- Holds a record player's arm pillar, rest and cueing lift. Datum: pivot axis at deck top, −X along the parked arm, mm.
- Deck: 25 hole; three 3.5 x 16 screws at radius 23, at 0, 120, 240°, 13.5 into wood.
- Pillar: 14.95 diameter from Z 2.5 to 16, shoulder above; clamped by an M3 screw and standard nut at −103°, Z 9.5.
- Swing pin: 3 diameter, radius 8.5, top at Z 2; must stop at 90.5° and 34°, with 141 N.
- Rest post: 6 diameter at X −73, foot at Z 16, M3 x 10 screw from below.
- Lift at X −27.5: 6.93 piston, Z 11.8 to 20.3; a 5.4 spring above, 7.7 long when lowered; 4 rod with flats 2.8 apart leaves upward and must not turn.
- Cam: 5.94 shaft along Y, Z 10.5; its 3 cross pin at Y −7.5 must stop it after 80°.
- 10,000 yearly.

So many features at this volume call for a moulding. I use PBT with 30% glass for stiffness, and ream or drill the working bores afterwards: 15 mm for the pillar, 7 mm for the piston, 6 mm for the cam.

A 58 mm flange, 5.5 mm high, takes in the three screw bosses. On it a tapering bracket runs out to the rest post, with its top at 16 mm, where pillar and post sit. It is cored from below to 2 mm walls. The nut's pocket and the frame that stops the cam's pin also open downward, so they need no slides.

Two 40 degree lugs under the pillar's hub stop the swing. Bending at a lug's 2 x 5.9 mm root is 141 x 2 / 11.7 = 24 MPa; denting is to be tested.

The lift cylinder rises to 28.5 mm. Its 2 mm roof backs the spring, and a hole with two flats keeps the rod from turning.

The model, in CadQuery:

```python
"""Arm base."""

from math import asin, cos, degrees, radians, sin, sqrt, tan
import cadquery as cq

screw_hole = 4.2
wall = 2
rib = 1.2
draft = 1  # sides of the mouldings
well_floor = 2.5
m3_hole = 3.4
nut_af = 5.5
nut_t = 2.4
flange_d, flange_h = 58, 5.5
flange_holes, flange_boss, flange_bore = 23, 10.6, 7.2
bracket_h, bracket_r, nose_r, rest_x, lift_x = 16, 14.5, 7.5, -73, -27.5
hub_bore = 15
lock_angle = -103
lock_z = 9.5
nut_r, lock_hole = 9.4, 3.2  # its trapped nut
hub_z, lug_arc, swing, overrun = 3, 40, 56, 0.5  # two lugs under the hub stop the arm 40 from the spindle and just beyond its rest
stop_r = 8.5
dowel_d = 3
stop_angle = 90
lug_gap = degrees(asin(dowel_d / 2 / stop_r))
post_d = 6
post_boss = 4
barrel_d, barrel_top, barrel_bore, barrel_reamed = 11, 28.5, 7, 22
cam_z = 10.5
cam_hole = 6
cam_pin_y = -7.5
throw = 80
rod_d = 4
rod_flats = 2.8
LOCK = cq.Plane(
    origin=(0, 0, lock_z),
    xDir=(0, 0, -1),
    normal=(cos(radians(lock_angle)), sin(radians(lock_angle)), 0),
)


def lean(height):
    """How far a drafted wall leans over a height."""
    return height * tan(radians(draft))


def rod(d, z0, z1, x=0, y=0):
    return cq.Workplane("XY", origin=(x, y, z0)).circle(d / 2).extrude(z1 - z0)


def cone(d0, d1, z0, z1, x=0, y=0):
    return cq.Workplane(obj=cq.Solid.makeCone(d0 / 2, d1 / 2, z1 - z0, cq.Vector(x, y, z0)))


def flare(length, width, z0, z1, x=0, y=0):
    """A block whose drafted sides widen upwards."""
    grow = 2 * lean(z1 - z0)
    return (
        cq.Workplane("XY", origin=(x, y, z0))
        .rect(length, width)
        .workplane(offset=z1 - z0)
        .rect(length + grow, width + grow)
        .loft()
    )


def teardrop(r0, r1, x, z=0):
    """Circles at the origin and at x, joined by their tangents."""
    c = (r0 - r1) / x
    s = sqrt(1 - c * c)
    a, b, way = (r0 * c, r0 * s), (x + r1 * c, r1 * s), x / abs(x)
    return (
        cq.Workplane("XY", origin=(0, 0, z))
        .moveTo(*a)
        .lineTo(*b)
        .threePointArc((x + way * r1, 0), (b[0], -b[1]))
        .lineTo(a[0], -a[1])
        .threePointArc((-way * r0, 0), a)
        .close()
    )


flange_screws = [(flange_holes * cos(radians(a)), flange_holes * sin(radians(a))) for a in (0, 120, 240)]


def keyed(play):
    """The lift rod's section: round, with two flats."""
    return cq.Sketch().circle((rod_d + play) / 2).rect(rod_flats + play, 2 * rod_d, mode="i")


drilled = True

roof, half = bracket_h - wall, radians(throw / 2)
reach = (dowel_d / 2 + (cam_z - flange_h) * sin(half)) / cos(half)  # the cam's pin meets the ends of its slot

body = cone(flange_d - 2 * lean(flange_h), flange_d, 0, flange_h)
body = body.union(teardrop(bracket_r, nose_r, rest_x, flange_h).extrude(bracket_h - flange_h, taper=draft))

# Cored out from below
body = body.cut(cone(flange_d - 2 * wall, flange_d - 2 * wall - 0.2, 0, flange_h - wall))
body = body.cut(teardrop(bracket_r - wall, nose_r - wall, rest_x).extrude(roof, taper=draft))
for x, y in flange_screws:
    body = (
        body.union(cone(flange_boss, flange_boss + 0.2, 0, flange_h, x, y))
        .cut(cone(flange_bore, flange_bore + 0.2, well_floor, flange_h, x, y))
        .cut(rod(screw_hole, 0, well_floor, x, y))
    )

# Hub for the pillar, with the nut's pocket and the swing stops
body = body.union(cone(hub_bore + 2 * wall, hub_bore + 2 * wall + 0.3, hub_z, roof))
body = body.union(
    flare(4, nut_af + 2 * rib + 0.4, flange_h, roof, x=(hub_bore / 2 + bracket_r) / 2)
    .rotate((0, 0, 0), (0, 0, 1), lock_angle)
)
body = body.cut(
    cq.Workplane("XY", origin=(nut_r + nut_t / 2 - 0.1, 0, 0))
    .rect(nut_t + 0.2 + lean(lock_z), nut_af + 0.3)
    .extrude(roof, taper=draft / 2)
    .rotate((0, 0, 0), (0, 0, 1), lock_angle)
)
for start in (stop_angle + overrun + lug_gap, stop_angle - swing - lug_gap - lug_arc):
    body = body.union(
        cq.Workplane("XY")
        .cylinder(hub_z, hub_bore / 2 + wall, angle=lug_arc, centered=(True, True, False))
        .rotate((0, 0, 0), (0, 0, 1), start)
    )
body = body.cut(cone(hub_bore - 0.3, hub_bore - 0.6, 0, bracket_h))
body = body.union(cone(post_d + 0.4, post_d + 0.6, bracket_h - post_boss, roof, rest_x))
body = body.cut(rod(m3_hole, 0, bracket_h, rest_x))

# Lift cylinder, and the frame round the cam's stop pin
body = body.union(
    flare(2 * reach + 2 * wall, dowel_d + 3 * rib, flange_h, roof, lift_x, cam_pin_y)
    .union(flare(barrel_d - 0.4, barrel_d + 0.4, flange_h, roof, lift_x))
)
body = body.cut(
    cq.Workplane("XY", origin=(lift_x, cam_pin_y, flange_h))
    .rect(2 * reach, dowel_d + 0.5)
    .extrude(roof - flange_h, taper=draft)
)
body = body.union(cone(barrel_d + 0.2, barrel_d - 0.2, bracket_h, barrel_top, lift_x))
body = body.cut(cone(barrel_bore - 0.3, barrel_bore - 0.7, flange_h, barrel_top - wall, lift_x))
body = body.cut(
    cq.Workplane("XY", origin=(lift_x, 0, barrel_top)).placeSketch(keyed(0.3)).extrude(-wall)
)

if drilled:
    body = (
        body.cut(rod(hub_bore, 0, bracket_h))
        .cut(rod(barrel_bore, flange_h, barrel_reamed, lift_x))
        .cut(
            cq.Workplane("XZ", origin=(lift_x, 0, cam_z))
            .circle(cam_hole / 2)
            .extrude(bracket_r, both=True)
        )
        .cut(cq.Workplane(LOCK).circle(lock_hole / 2).extrude(bracket_r + 1))
    )

result = body
```
